Behind a robot's tool flange, a bevel gear drives the input hub of a strain wave reducer through this shaft, with 0.66 N·m at peak and up to 5,100 rpm, in grease. All levels count from the point where the two gear axes cross. The gear has an 8 mm bore, ends at 19.5 mm and is held by a set screw at 15.5 mm; a 0.5 mm shim follows. Two ball bearings of 8 mm bore lie at 20 to 26 and 30 to 36 mm, with a spacer between. The hub's 8 mm bore runs from 43 mm to a floor at 53 mm, with a flat 3.5 mm from the axis that starts at 44.5 mm. The floor is 2 mm thick and has a 4.5 mm hole in its middle. The hub must be removable. Make 1,200 a year.

Everything on the shaft has an 8 mm bore, and 0.66 N·m is little for that diameter. What remains is to place each piece along the axis.

A collar 11 mm across fills the space from 36 to 43 mm. The second bearing's inner ring stops on one side of it and the hub on the other. An M4 screw in the end draws the hub up. The shaft ends at 52.8 mm, 0.2 mm short of the hub's floor, so the screw clamps the hub against the collar.

At the gear's end the shaft starts at 9 mm, clear of the crossing point. One flat there takes the gear's set screw, and a second drives the hub; both are 3.5 mm from the axis. I turn it from 12 mm C45 bar in a collet and grind the seats to 8.005 mm for the bearings and 7.99 mm for the hub.

CAD program (CadQuery, mm):

```python
"""Nose shaft."""

import cadquery as cq

PITCH, CORE = 0.7, 3.3  # M4
FLAT_AT = 3.5
SEAT = 8.005
HUB_SEAT = 7.99
START, SEAT_END, COLLAR_END, END = 9, 36, 43, 52.8
COLLAR = 11
NOSE_FLATS = [(8, 18.5), (44, 56)]


def rod(d, low, high):
    return cq.Workplane("XY", origin=(0, 0, low)).circle(d / 2).extrude(high - low)


# the shaft, with a lead-in on every edge that stands out
seat = rod(SEAT, START, SEAT_END).faces("<Z").edges().chamfer(SEAT / 25)
collar = rod(COLLAR, SEAT_END, COLLAR_END).edges("%CIRCLE").chamfer(COLLAR / 25)
hub_seat = rod(HUB_SEAT, COLLAR_END, END).faces(">Z").edges().chamfer(HUB_SEAT / 25)
part = seat.union(collar).union(hub_seat)

# wave generator screw
r, core, depth = 4 / 2, CORE / 2, 9
deep = depth + 2 * PITCH
thread = (
    cq.Workplane("XZ", origin=(0, 0, END))
    .polyline([(0, 0), (0, -deep - 0.6 * core), (core, -deep), (core, -depth), (r, -depth), (r, 0)])
    .close()
    .revolve(360, (0, 0, 0), (0, 1, 0))
)
part = part.cut(thread)

# flats
for low, high in NOSE_FLATS:
    flat = (
        cq.Workplane("YZ", origin=(FLAT_AT, 0, (low + high) / 2))
        .rect(10, high - low)
        .extrude(1)
    )
    part = part.cut(flat)

result = part
```
